- Job: back the seam between the upper and lower skins along the leading edge of a drone's right wing stub, and keep the two rims in line.
- Datum: x to the right from the body's centreline, y aft, z up from the seam's plane.
- Leading edge, x/y: 136/−244, 165/−188, 190/−133, 212/−82, 230/−45, 246/−21, 262/−5, 278/5.
- Outer section behind the edge, with distances back in % of the stub's length (556 mm at x = 165, 327 mm at x = 278) and heights in % of 385 and 327 mm: 0.4% back, 0.85 up and 0.8 down; 1.25% back, 1.55 and 1.35; 2.5% back, 2.25 and 1.8; 5% back, 3.3 and 2.35.
- The skins reach up to 1.08 mm inward from that surface, with a 0.18 mm gap at the seam.
- Room: the stub's blend into the body is down to 0.2 mm at x = 156 and ends at x = 164; a closing wall starts at x = 275.7.
- Load: air pressure up to 540 Pa.
- 100 a year.

The seam bends in plan and round the nose of the section at once, so a flat strip would not lie against both skins. I print the strip in PA12 to the skins' inner shape.

Its outer face follows the outside of the stub at a depth of 1.08 mm, which clears the thickest skin. Thinner places fill with adhesive. The strip reaches 6 mm above and 6 mm below the seam, so each rim has its own bonding face and both are held to one curve.

A thickness of 0.9 mm is enough, because the strip only aligns and joins, and the air load is small. It runs from x = 160 to x = 274. That takes in only the last 4 mm of the blend at the body, where under 0.2 mm of swelling is left and the outer face follows it, and leaves 1.7 mm to the closing wall.

The model, in CadQuery:

```python
"""Right stub seam. Here x runs to the left, so the finished piece lies at negative x."""

import math
import cadquery as cq

GLUE = 0.18  # glue line between a skin and what is bonded to it
BODY_WALL = 0.9
LINING = BODY_WALL + GLUE  # whatever is bonded inside lies this far under the outer face, clear of the thickest wall
BODY_ROWS = [
    (-602, 4, 64, 71, 67.5, 0.8, 0.8, 0.8, 0.8),
    (-599, 10, 58, 76, 67.5, 0.8, 0.8, 0.8, 0.8),
    (-592, 17, 49, 81, 67.5, 0.8, 0.8, 0.8, 0.8),
    (-578, 25, 36, 85, 67.5, 0.8, 0.8, 0.8, 0.8),
    (-540, 43, 6, 88, 66, 0.8, 0.8, 0.7, 0.8),
    (-480, 71, -33, 91, 60, 0.68, 0.72, 0.55, 0.8),
    (-420, 99, -67, 92, 47, 0.47, 0.56, 0.42, 0.7),
    (-365, 123, -90, 92, 25, 0.36, 0.5, 0.33, 0.55),
    (-338, 132, -98, 92, 12, 0.33, 0.52, 0.3, 0.5),
    (-310, 136, -101, 92, 3, 0.31, 0.55, 0.29, 0.46),
    (-280, 136, -102, 92, 0, 0.29, 0.55, 0.29, 0.46),
    (150, 136, -102, 92, 0, 0.29, 0.55, 0.29, 0.46),
    (260, 136, -102, 84, 0, 0.29, 0.5, 0.32, 0.5),
    (320, 134, -102, 74, 0, 0.29, 0.5, 0.36, 0.55),
    (360, 127, -100, 63, 0, 0.35, 0.52, 0.42, 0.6),
    (395, 111, -88, 48, 0, 0.48, 0.6, 0.5, 0.7),
    (420, 86, -61, 32, 0, 0.6, 0.7, 0.6, 0.8),
    (431, 56, -31, 17, 0, 0.7, 0.8, 0.7, 0.8),
    (435, 20, -8, 5, 0, 0.8, 0.8, 0.8, 0.8),
]
HALF_WIDTH = BODY_ROWS[10][1]
STRIP_T, STRIP_LAP = 0.9, 6
STUB_SEAM_XS = (160, 274)
STATIONS = (0, 0.004, 0.0125, 0.025, 0.05, 0.1, 0.15, 0.2, 0.3, 0.4, 0.5, 0.6, 0.7, 0.8, 0.9, 0.96, 1)
FOIL = {1: (0, 0.85, 1.55, 2.25, 3.3, 4.7, 5.6, 6.2, 6.7, 6.45, 5.6, 4.5, 3.25, 2, 0.9, 0.33, 0),
        -1: (0, 0.8, 1.35, 1.8, 2.35, 2.9, 3.15, 3.3, 3.35, 3.15, 2.85, 2.5, 2.1, 1.6, 0.92, 0.4, 0)}
TRAILING_EDGE = 0.7  # half its thickness
JOINT_X = 278
JOINT_LEAD = 5
JOINT_TRAIL = 332
STUB_ROWS = [(90, -256, 392, 410), (120, -254, 388, 410), (136, -244, 381, 405), (165, -188, 368, 385), (190, -133, 355, 365), (212, -82, 344, 350), (230, -45, 335, 342), (246, -21, 332, 336),
             (262, -5, 331, 331), (JOINT_X, JOINT_LEAD, JOINT_TRAIL, JOINT_TRAIL - JOINT_LEAD), (290, 10, 333, 324)]
STUB_BLEND = [(100, 15), (111, 15), (120, 15), (126, 14.8), (130, 14.2), (133, 12.9), (135.5, 10.6), (138, 8), (141, 5.5), (145, 3.1), (150, 1.2), (156, 0.2),
              *((x, 0) for x in (164, 174, 186, 199, 212, 223, 234, 245, 256, 267, 278, 290))]


def between(rows, x):
    """The row at x, on curves through the given rows that never overshoot them."""
    k = min(max(sum(r[0] <= x for r in rows) - 1, 0), len(rows) - 2)
    rate = lambda j, i: (rows[j + 1][i] - rows[j][i]) / (rows[j + 1][0] - rows[j][0])

    def slope(j, i):
        p, q = rate(max(j - 1, 0), i), rate(min(j, len(rows) - 2), i)
        return 2 * p * q / (p + q) if p * q > 0 else 0

    h = rows[k + 1][0] - rows[k][0]
    t = (x - rows[k][0]) / h
    return (x, *((1 + 2 * t) * (1 - t) ** 2 * rows[k][i] + t * (1 - t) ** 2 * h * slope(k, i) + t * t * (3 - 2 * t) * rows[k + 1][i] + t * t * (t - 1) * h * slope(k + 1, i) for i in range(1, len(rows[0]))))


def inset(rings, wall, along):
    """Rings of points moved by wall along the normal of the surface that they span. The first and last stay square to along."""
    out = []
    for i, ring in enumerate(rings):
        row = []
        for j, p in enumerate(ring):
            ways = [(b - a).normalized() for a, b in zip(ring[max(j - 1, 0):j + 1], ring[max(j, 1):j + 2])]
            normal = (ways[0] + ways[-1]).cross(rings[min(i + 1, len(rings) - 1)][j] - rings[max(i - 1, 0)][j]).normalized()
            if i in (0, len(rings) - 1):
                normal = normal - along * normal.dot(along)
            row.append(p + normal * wall)
        out.append(row)
    return out


def through_wall(p, q, wall):
    """q lies on the way from p into a wall that is cut aslant, where inset leaves it short: the point on the wall's other face."""
    return p + (q - p) * (wall / (q - p).Length) ** 2


def foil(x, lead, trail, chord, side, swell=0.0):
    """Points of the upper (1) or lower (-1) face of a wing section; swell thickens it, less so at its edges."""
    return [cq.Vector(x, lead + (trail - lead) * s, side * (chord * h / 100 + TRAILING_EDGE * s + swell * (1 - math.exp(-8 * s)) * (1 - 0.5 * s ** 8))) for s, h in zip(STATIONS, FOIL[side])]


def stub_row(x):
    return between(STUB_ROWS, x)


def foil_loft(rings, side, skirt):
    """A solid under the face through those rings, which runs on by skirt beyond the chord plane with a little draft."""
    wires = []
    for ring in rings:
        nose, tail = ring[0], ring[-1]
        corners = [tail, cq.Vector(tail.x, tail.y + skirt / 10, -side * skirt), cq.Vector(nose.x, nose.y - skirt / 10, -side * skirt), nose]
        wires.append(cq.Wire.assembleEdges([
            cq.Edge.makeSpline(ring, parameters=[math.sqrt(s) for s in STATIONS]),
            *(cq.Edge.makeLine(a, b) for a, b in zip(corners, corners[1:])),
        ]))
    return cq.Solid.makeLoft(wires)


def stub_rings(side):
    """Sections of the upper or lower half of the left wing stub, whose blend follows the flank of the body."""
    rings = []
    for x, swell in STUB_BLEND:
        follow = min(max((205 - x) / 50, 0), 1, (x - STUB_BLEND[0][0]) / 30)
        follow *= follow * (3 - 2 * follow)
        rings.append([p - cq.Vector(follow * (HALF_WIDTH - between(BODY_ROWS, p.y)[1]), 0, 0) for p in foil(*stub_row(x), side, swell)])
    return rings


def stub(side, wall):
    rings = inset(stub_rings(side), side * wall, cq.Vector(1, 0, 0))
    rings = [[*ring[:-1], ring[-1] - cq.Vector(0, wall, 0)] for ring in rings]
    return foil_loft(rings, side, 3 + 2 * wall)


def meets(shape, start, direction):
    """The point where a ray from start, inside that shape, leaves it."""
    ray = cq.Edge.makeLine(start, start + direction * 100)
    ends = [v.Center() for v in ray.intersect(shape).Vertices()]
    return min((p for p in ends if (p - start).Length > 0.001), key=lambda p: (p - start).Length)


def seam_strip(halves, middles, direction, along, sense):
    """Lies on the inside of both halves of a form. middles: points of the parting line's plane, from which direction leads out to the seam."""
    laps = [STRIP_LAP * k / 3 for k in range(-3, 4)]
    outer = [[meets(halves[1 if lap > 0 else -1], middle + cq.Vector(0, 0, lap), direction) for lap in laps] for middle in middles]
    inner = inset(outer, sense * STRIP_T, along)
    for end in (0, -1):
        inner[end] = [through_wall(p, q, STRIP_T) for p, q in zip(outer[end], inner[end])]
    even = list(range(len(laps)))
    return cq.Solid.makeLoft([
        cq.Wire.assembleEdges([
            cq.Edge.makeSpline(a, parameters=even),
            cq.Edge.makeLine(a[-1], b[-1]),
            cq.Edge.makeSpline(b[::-1], parameters=even),
            cq.Edge.makeLine(b[0], a[0]),
        ])
        for a, b in zip(outer, inner)
    ])


def spaced(ends, count):
    return [ends[0] + (ends[1] - ends[0]) * k / count for k in range(count + 1)]


def make_left_stub_seam():
    """Backs the seam in the stub's leading edge."""
    halves = {side: stub(side, LINING) for side in (1, -1)}
    middles = [cq.Vector(x, stub_row(x)[1] + 60, 0) for x in spaced(STUB_SEAM_XS, 14)]
    return cq.Workplane(obj=seam_strip(halves, middles, cq.Vector(0, -1, 0), cq.Vector(1, 0, 0), 1))


piece = make_left_stub_seam()

result = piece.mirror("YZ")
```
